- Datum: body axis; the ground that the toy stands on is z = 0; rear at 90°.
- Job: the belly of a 30 g toy drone. It holds the cell and carries the control board.
- Above: a deck with its underside at z = 16.1, 34 mm across, with diagonal arms 10.4 mm wide at radius 12 and 6.6 at 29.5. Motor seats begin at radius 28.4.
- Screws 1.4 x 5, heads 2.7 mm, enter from below at radius 24.8 on the diagonals.
- Cell: 27 x 18 x 7 mm, 6.2 g, long side at 0°. It needs about 1 mm above it for padding.
- Board: underside z = 13, 0.8 thick, 1.4 mm holes at radius 18.2, at 135° and 315°. Ears 5.4 mm wide reach out to radius 20.9 on all four diagonals, and tabs 9.2 mm wide to 16.7 at front and rear. It is pressed down from above.
- Under the board: a 7.4 x 2.45 mm socket at the rear, a 6.7 x 1.4 mm switch at the front.
- Floor sensors, 3.8 mm across, at (-6.3, 12.2) and (6.3, -12.2).
- Side sensors at 45° and 225°, radius 17 to 22.5, axis z = 8.6, lowered with the board.
- 1 m falls. 200,000 a year.

The cell sets the size. With the tub's underside at z = 4.2 and a 0.7 mm floor, the cell's top lies at 11.9, which leaves 1.1 mm under the board for padding. Two flats at 15 mm from the axis close in on the cell's ends with 0.6 mm to spare. Two ribs and the collars of the floor sensors hold its sides.

The screws lie outside the round pan, so a hollow gusset runs out under each arm to radius 27.8, short of the motor seats. A column in it takes the screw, with the head sunk in a well.

The board rests on two posts, whose 1.1 mm pins locate it, and on two sills. A well cut through each sill and its gusset lets a side sensor come down with the board.

Polypropylene takes the falls and is the lightest of the common moulding plastics. The part is injection moulded. Both ports, 9.6 mm wide, run up to the open edge, so the mould's core forms them without slides.

The part in CadQuery (millimetres):

```python
"""Battery tub."""

from math import radians, tan
import cadquery as cq

WALL = 0.7
DRAFT = 1
DIAGONALS = (45, 135, 225, 315)
DECK_Z = 16.8
DECK_UNDER = DECK_Z - WALL
BODY_R = 17
ARM_ROOT = (12, 10.4)  # radius, width
ARM_END = (29.5, 6.6)
TUB_FOOT_Z = 4.2
TUB_X = 15
GUSSET_END = 27.8
GUSSET_DEPTH = (7, 1.9)
PORT_W = 9.6
WELL_W = 4.2
WELL_ANGLES = DIAGONALS[::2]
POST_ANGLES = DIAGONALS[1::2]
POST_AT = 18.2
POST_D = 2.8
PIN_D = 1.1
SENSOR_AT = (-6.3, 12.2)  # floor emitter; the receiver lies opposite
SCREW_AT = 24.8
SCREW_D = 1.4
SCREW_HEAD = (2.7, 1.15)
SCREW_SEAT_Z = DECK_UNDER - 1.2
CELL = (25, 18, 7)
CELL_Z = TUB_FOOT_Z + WALL
BOARD_Z = 13
BOARD_T = 0.8
LED_L = 5.2
SLEEVE_D = (3.8, 4.4)
SIDE_RECEIVER_AT = 17.2
SIDE_RECEIVER_Z = 8.6
USB_SHELL = (7.4, 5, 2.45)
SWITCH_BODY = (6.7, 2.6, 1.4)


def lean(height, angle=DRAFT):
    return height * tan(radians(angle))


def arm_width(r):
    return ARM_ROOT[1] + (ARM_END[1] - ARM_ROOT[1]) * (r - ARM_ROOT[0]) / (ARM_END[0] - ARM_ROOT[0])


def turned(body, angle):
    return body.rotate((0, 0, 0), (0, 0, 1), angle)


def trough(r, width, base, depth, corner, inset):
    """An arm's section across x = r: open side at the height base, closed side depth above it (below, if negative)."""
    way = 1 if depth > 0 else -1
    half, deep = width / 2 - inset, abs(depth) - inset
    closed = half - lean(deep, 4)
    return (
        cq.Sketch()
        .polygon([(-half, base), (half, base), (closed, base + way * deep), (-closed, base + way * deep), (-half, base)])
        .vertices(">Y" if depth > 0 else "<Y")
        .fillet(corner - inset)
        .moved(cq.Location((0, 0, r)))
    )


def tub_body(inset):
    """The tub as one solid, inset from its outside: a round pan with two flats, and a gusset under each arm."""
    depth = lambda r: GUSSET_DEPTH[0] + (GUSSET_DEPTH[1] - GUSSET_DEPTH[0]) * (r - ARM_ROOT[0]) / (GUSSET_END - ARM_ROOT[0])
    sections = [trough(r, arm_width(r), DECK_UNDER, -depth(r), 1.2, inset) for r in (ARM_ROOT[0], GUSSET_END - inset)]
    gusset = cq.Workplane("YZ").placeSketch(*sections).loft(ruled=True)

    deck_down = cq.Plane(origin=(0, 0, DECK_UNDER), xDir=(1, 0, 0), normal=(0, 0, -1))
    plan = (
        cq.Sketch()
        .circle(BODY_R - inset)
        .rect(2 * (TUB_X - inset), 3 * BODY_R, mode="i")
        .vertices()
        .fillet(2.5 - inset)
    )
    body = (
        cq.Workplane(deck_down)
        .placeSketch(plan)
        .extrude(DECK_UNDER - TUB_FOOT_Z - inset, taper=DRAFT)
        .edges("<Z")
        .fillet(1.1 - inset)
    )
    for angle in DIAGONALS:
        body = body.union(turned(gusset, angle))
    if inset:
        # A column stays round each screw's well
        column_d = SCREW_HEAD[0] + 0.1 + 2 * inset
        columns = (
            cq.Workplane(deck_down)
            .polarArray(SCREW_AT + 2, 45, 360, 4)
            .slot2D(4 + column_d, column_d)
            .extrude(GUSSET_DEPTH[0], taper=-DRAFT)
        )
        body = body.cut(columns)
    return body


def tub_notches():
    """Ports for the socket (rear) and the switch (front), and a well through two gussets, down which the side receivers pass."""
    notches = cq.Workplane("XY")
    for angle, height in ((90, USB_SHELL[2]), (270, SWITCH_BODY[2])):
        foot = BOARD_Z - height - 0.4
        port = (
            cq.Workplane("YZ", origin=(BODY_R - 2, 0, 0))
            .polyline([(-PORT_W / 2 + 0.1, foot), (PORT_W / 2 - 0.1, foot), (PORT_W / 2, DECK_UNDER), (-PORT_W / 2, DECK_UNDER)])
            .close()
            .extrude(3)
        )
        notches = notches.add(turned(port, angle))
    well = (
        cq.Workplane("XY", origin=(SIDE_RECEIVER_AT + LED_L / 2 - 1.3, 0, SIDE_RECEIVER_Z - 0.5))
        .placeSketch(cq.Sketch().rect(LED_L + 2.9, WELL_W).vertices().fillet(1))
        .extrude(BOARD_Z + 1 - SIDE_RECEIVER_Z, taper=-0.6)
    )
    for angle in WELL_ANGLES:
        notches = notches.add(turned(well, angle))
    return notches.combine()


def make_battery_tub():
    sensors = [(way * SENSOR_AT[0], way * SENSOR_AT[1]) for way in (1, -1)]
    mid_wall = turned(tub_body(WALL / 2), -45)
    post = (
        cq.Workplane("XZ", origin=(POST_AT, 0, BOARD_Z))
        .polyline([
            (0, -2.4),
            (POST_D / 2 - 0.2, -2.4),
            (POST_D / 2 - 0.25, 0),
            (PIN_D / 2, 0),
            (PIN_D / 2 - 0.08, BOARD_T + 1.4),
            (0, BOARD_T + 1.4),
        ])
        .close()
        .revolve(360, (0, 0, 0), (0, 1, 0))
        .intersect(mid_wall)
    )
    sill = (
        cq.Workplane("XY", origin=(POST_AT + 0.6, 0, BOARD_Z - 2.4))
        .box(4.4, WELL_W + 2 * WALL + 0.1, 2.4, centered=(True, True, False))
        .intersect(mid_wall)
    )

    tub = tub_body(0).cut(tub_body(WALL))
    # Two posts with pins and the sills of the two wells carry the board
    for angle in POST_ANGLES:
        tub = tub.union(turned(post, angle))
    for angle in WELL_ANGLES:
        tub = tub.union(turned(sill, angle))
    tub = tub.cut(tub_notches())

    # Collars guide the floor sensors; with two ribs they keep the cell in place
    collars = (
        cq.Workplane("XY", origin=(0, 0, CELL_Z - 0.1))
        .pushPoints(sensors)
        .circle(SLEEVE_D[0] / 2 + 0.1 + WALL)
        .extrude(1.3)
    )
    ribs = (
        cq.Workplane("XY", origin=(0, 0, CELL_Z - 0.1))
        .pushPoints([(-way * 3, -way * (CELL[1] / 2 + 0.5 + WALL / 2)) for way in (1, -1)])
        .box(8, WALL, 2.4, centered=(True, True, False))
    )
    sensor_holes = (
        cq.Workplane("XY", origin=(0, 0, CELL_Z + 1.5))
        .pushPoints(sensors)
        .circle(SLEEVE_D[0] / 2 + 0.1)
        .extrude(-3)
    )
    tub = tub.union(collars).union(ribs).cut(sensor_holes)

    head_wells = (
        cq.Workplane("XY", origin=(0, 0, SCREW_SEAT_Z))
        .polarArray(SCREW_AT, 45, 360, 4)
        .circle(SCREW_HEAD[0] / 2 + 0.15)
        .extrude(-5)
    )
    screw_holes = (
        cq.Workplane("XY", origin=(0, 0, SCREW_SEAT_Z))
        .polarArray(SCREW_AT, 45, 360, 4)
        .circle(SCREW_D / 2 + 0.1)
        .extrude(2)
    )
    return tub.cut(head_wells).cut(screw_holes)


result = make_battery_tub()
```
